A camera gimbal has two identical motor drives. This part closes the back of each, carries its circuit board and centres the drive on whatever holds it. Datum: the housing's rear face, z outward.

- Housing: 72 mm outside, bore 60.06 mm, with four M3 threads at x = ±13.4, y = ±30.1. The screws come through the holder and this part.
- Holder: a flat face with a 22 mm hole, at least 4 mm deep.
- Board: 38 mm across, 1.6 mm thick, three 2.4 mm holes on a 32 mm circle. Its outer face must lie at z = -2, so that its encoder reads a magnet whose end is at z = -5.5.
- Cables and a 3.8 mm connector, 6 mm off the axis, pass through the middle. On one of the drives a silicone seal, 17.8 mm across and 3 mm thick, is bedded round them there in adhesive.
- The drive hangs by this joint: up to 2.6 kg at 10 g.
- 200 a year.

The encoder's gap and the drive's alignment both depend on this piece, so its registers are turned from 6061 bar.

One side has a spigot 59.96 mm across and 2 mm deep, which centres in the housing. Its end face is the board's seat, and so puts the board at z = -2. The flange, 72 mm across and 2 mm thick, is clamped between housing and holder; the weight passes through it in the screws and does not bend it. On the other side a boss of 21.94 mm, 2 mm high and chamfered, enters the holder's hole.

The bore is 18 mm: a connector 6 mm off the axis reaches out to 7.9 mm and still passes, and the seal has 0.1 mm all round for its adhesive.

The four 3.4 mm holes sit in the flange, outside the spigot. Three M2 threads for the board run through the full 4 mm inside it. All are made in one jig. The part is tumbled and anodised.

CAD program (build123d, mm):

```python
"""Driver ring. z runs from the drive's output face toward its back; the housing's rear face, the brief's datum, is at z = 29."""

import math
from build123d import *

SIDES = (-1, 1)
CLEAR = {2: 2.4, 2.5: 2.9, 3: 3.4, 4: 4.5}  # clearance holes
LEAD = 0.5  # lead-in chamfer
DRIVE_D = 72
DRIVE_H = 31
HOUSING_H = 29
DRIVER_SEAL = (18, 3)
DRIVER_Z = 27
DRIVER_BOLTS = 32
DRIVE_SCREWS = [(s * 33 * math.sin(math.radians(24)), t * 33 * math.cos(math.radians(24))) for s in SIDES for t in SIDES]
DRIVER_RING = [(DRIVER_SEAL[0] / 2, DRIVER_Z), (29.5, DRIVER_Z), (29.98, DRIVER_Z + LEAD), (29.98, HOUSING_H), (DRIVE_D / 2, HOUSING_H), (DRIVE_D / 2, DRIVE_H), (10.97, DRIVE_H), (10.97, DRIVE_H + 1.6),
               (10.6, DRIVE_H + 2), (DRIVER_SEAL[0] / 2, DRIVE_H + 2)]


def half_section(profile):
    """A turned piece's half section, from (radius, z) points."""
    with BuildSketch(Plane.XZ) as face:
        Polygon(*profile, align=None)
    return face.sketch


with BuildPart() as ring:
    revolve(half_section(DRIVER_RING), Axis.Z)
    with Locations(*DRIVE_SCREWS):
        Hole(CLEAR[3] / 2, 50)
    with PolarLocations(DRIVER_BOLTS / 2, 3):
        Hole(2 / 2, 50)

result = ring.part
```
